Close the underside of a drone's hollow arm, so that its motor wires stay in and grass stays out. The motor above still needs some air. Nothing but handling loads the piece.

Datum: the arm's hinge axis and the ground, x toward the motor, y outward. The arm's lower edge runs at z 10.3 as far as x 24, slopes to z 5.7 at x 56, and stays there. Its side walls are 1.15 thick and 8 apart over the outside, and their outer faces run from y -1.6 and 6.4 near the hinge to y 1.5 and 9.5 at x 67; round the motor, at x 80.2, y 5.7, they form a cup of 9.9 outer radius. The hinge hub is 7.3 across. Round it the walls form an eye of 6.4 outer radius; from 135 to 290 degrees, counted from x toward y, the eye's wall is 1.5 thick, to back the notches of the hinge's detent. Two bosses with 1.15 mm holes end at z 12.6 (x 19, y 2.8) and z 8.0 (x 63, y 5.2). Near the hinge the lowest wire's underside is at z 11.37.

The piece must come off for repairs, and nothing may stand below the arm's edge. Yearly need: 100,000.

The lowest wire leaves 1.07 mm above the arm's edge, so the cover is 1 mm thick. It is an ABS moulding that follows the arm's lower line, slope included, and lies inside the walls with 0.12 mm of play all round, but for two spots. Flush like this, it adds nothing below the arm.

The two spots are the ends of the eye's thicker wall, at 135 and 290 degrees. The cover is cut back for that wall over just the same angle, so its edge touches the wall's ends there, over 0.2 mm. The cut must reach 2 degrees further at each end, which gives 0.17 mm of play.

Round the hub it has a 7.55 mm hole, which clears the turning joint's hub by 0.12 mm a side.

Two thread-forming screws of 1.4 mm hold it, so it can come off again once the arm is off its hinge. Each head lies in a well 1.3 mm deep. A sheet of 1 mm can't hold such a well, so a small tower 4.9 mm across rises round it to meet the arm's boss.

Three holes of 2.2 mm under the motor let air in. They are small enough to keep most grass out.

The part in CadQuery (millimetres):

```python
"""Front right arm cover."""

from math import atan2, cos, radians, sin, tan
import cadquery as cq

DRAFT = 1.0
RIB_DRAFT = 0.6
CLEAR = {1.4: 1.6, 1.6: 1.8, 1.7: 1.9}  # screw size: its clearance hole
WELL = {1.4: 3.1, 1.7: 3.8}  # the well that its head lies in
HUB_D = 7.3
EYE_R = 6.4
EYE_WALL = 1.5
ARM_WALL = 1.15
ARM_COVER_T = 1
CUP_R = 9.9
FRONT_ARM = dict(
    motor=(80.2, 5.7), outer=9.7, inner=1.7, root=(10.3, 18.1), screws=[(19, 2.8), (63, 5.2)],
    bottom=[(-12, 10.3), (24, 10.3, 20), (56, 5.7, 20), (100, 5.7)])
FRONT_ROOT = (14, -1.6)  # x where the outer side's straight root ends, and y where the inner side starts from the hinge's eye


def polar(r, angle):
    return r * cos(radians(angle)), r * sin(radians(angle))


def closed(line, level):
    """An open side line, closed at a level above or below it."""
    return line + [(line[-1][0], level), (line[0][0], level)]


def outline(corners, inset=0.0, plane="XY", level=0.0):
    """The closed wire through rounded corners, moved in by inset."""
    spots = [cq.Vector(*c[:2]) for c in corners]
    sense = 1 if sum(p.cross(q).z for p, q in zip(spots, spots[1:] + spots[:1])) > 0 else -1
    turns = []
    for k, spot in enumerate(spots):
        a, b = (spot - spots[k - 1]).normalized(), (spots[(k + 1) % len(spots)] - spot).normalized()
        tip = spot + cq.Vector(-a.y - b.y, a.x + b.x) * (sense * inset / (1 + a.dot(b)))
        turn = atan2(a.cross(b).z, a.dot(b)) * sense
        r = max(corners[k][2] - (inset if turn > 0 else -inset), 0.2) if any(corners[k][2:]) else 0
        run = r * tan(abs(turn) / 2)
        turns.append((tip - a * run, tip + (b - a).normalized() * (r / cos(turn / 2) - r) if r else None, tip + b * run))
    last = turns[-1][2]
    path = cq.Workplane(plane).workplane(offset=level).moveTo(last.x, last.y)
    for start, middle, end in turns:
        if (start - last).Length > 1e-6:
            path = path.lineTo(start.x, start.y)
        if middle is not None:
            path = path.threePointArc((middle.x, middle.y), (end.x, end.y))
        last = end
    return path.close()


def drafted(corners, start, end, inset=0.0, draft=DRAFT):
    """An extrusion that has its size at start and narrows toward end."""
    lean = abs(end - start) * tan(radians(draft))
    wires = [outline(corners, inset, level=start).val(), outline(corners, inset + lean, level=end).val()]
    return cq.Workplane(obj=cq.Solid.makeLoft(wires, True))


def peg(a, b, root, tip, d, draft=RIB_DRAFT):
    """A boss, or the core pin of a hole, that has its size at the tip."""
    high = tip - root
    return cq.Workplane(obj=cq.Solid.makeCone(d / 2 + high * tan(radians(draft)), d / 2, high, cq.Vector(a, b, root)))


def bore(a, b, start, end, d):
    return cq.Workplane("XY", origin=(a, b, start)).circle(d / 2).extrude(end - start)


LEAN = tan(radians(DRAFT))


def arm_plan(arm):
    x, y = arm["motor"]
    reach = CUP_R * 2 ** 0.5
    cup = [(x - reach + y - arm["inner"], arm["inner"], 7), (x, y - reach, CUP_R), (x + reach, y, CUP_R), (x, y + reach, CUP_R), (x - reach + arm["outer"] - y, arm["outer"], 7)]
    on_tangent = lambda angle, level: ((EYE_R - level * sin(radians(angle))) / cos(radians(angle)), level)
    return cup + [(FRONT_ROOT[0], EYE_R, 30), (-EYE_R, EYE_R, EYE_R), (-EYE_R, -EYE_R, EYE_R), (*on_tangent(310, -EYE_R), EYE_R), (*on_tangent(310, FRONT_ROOT[1]), 6)]


def arm_base(arm):
    return arm["bottom"][-1][1]


def arm_walls(arm, inset, low, high):
    return drafted(arm_plan(arm), low, high, inset + (low - arm["root"][0]) * LEAN)


def under_arm(arm, lift=0.0):
    """All that lies under the arm's bottom line, or under a line that much higher."""
    return outline(closed(arm["bottom"], -20), -lift, "XZ").extrude(30, both=True)


def eye_lining(arm, inset=0.0):
    """What thickens the eye's wall behind the detent notches."""
    low, high = arm["root"]
    sector = cq.Workplane("XY").polyline([(0, 0), polar(20, 135), polar(20, 210), polar(20, 290)]).close().extrude(50)
    return (
        bore(0, 0, low - 1, high - 0.5, 2 * EYE_R - 1)
        .intersect(sector)
        .cut(peg(0, 0, low - 1, high, 2 * (EYE_R - EYE_WALL - inset) - 0.15))
    )


def cover_level(arm, x):
    """The height of the arm's bottom at one of the cover's screws."""
    return arm["bottom"][0][1] if x < arm["bottom"][1][0] else arm_base(arm)


arm = FRONT_ARM

cover = (
    arm_walls(arm, ARM_WALL + 0.12, arm_base(arm), arm["root"][1])
    .intersect(under_arm(arm, ARM_COVER_T))
    .cut(under_arm(arm))
    .cut(bore(0, 0, 0, 50, HUB_D + 0.25))
    .cut(eye_lining(arm, 0.12))
)
for x, y in arm["screws"]:
    level = cover_level(arm, x)
    cover = (
        cover.union(peg(x, y, level + 0.5, level + 2.3, WELL[1.4] + 1.8))
        .cut(bore(x, y, level, level + 3, CLEAR[1.4]))
        .cut(peg(x, y, level - 1, level + 1.3, WELL[1.4]))
    )

# air for the motor
air = (
    cq.Workplane("XY", origin=(*arm["motor"], arm_base(arm)))
    .polarArray(4.5, 120, 60, 3, fill=False)
    .circle(1.1)
    .extrude(2, both=True)
)
cover = cover.cut(air)

result = cover
```
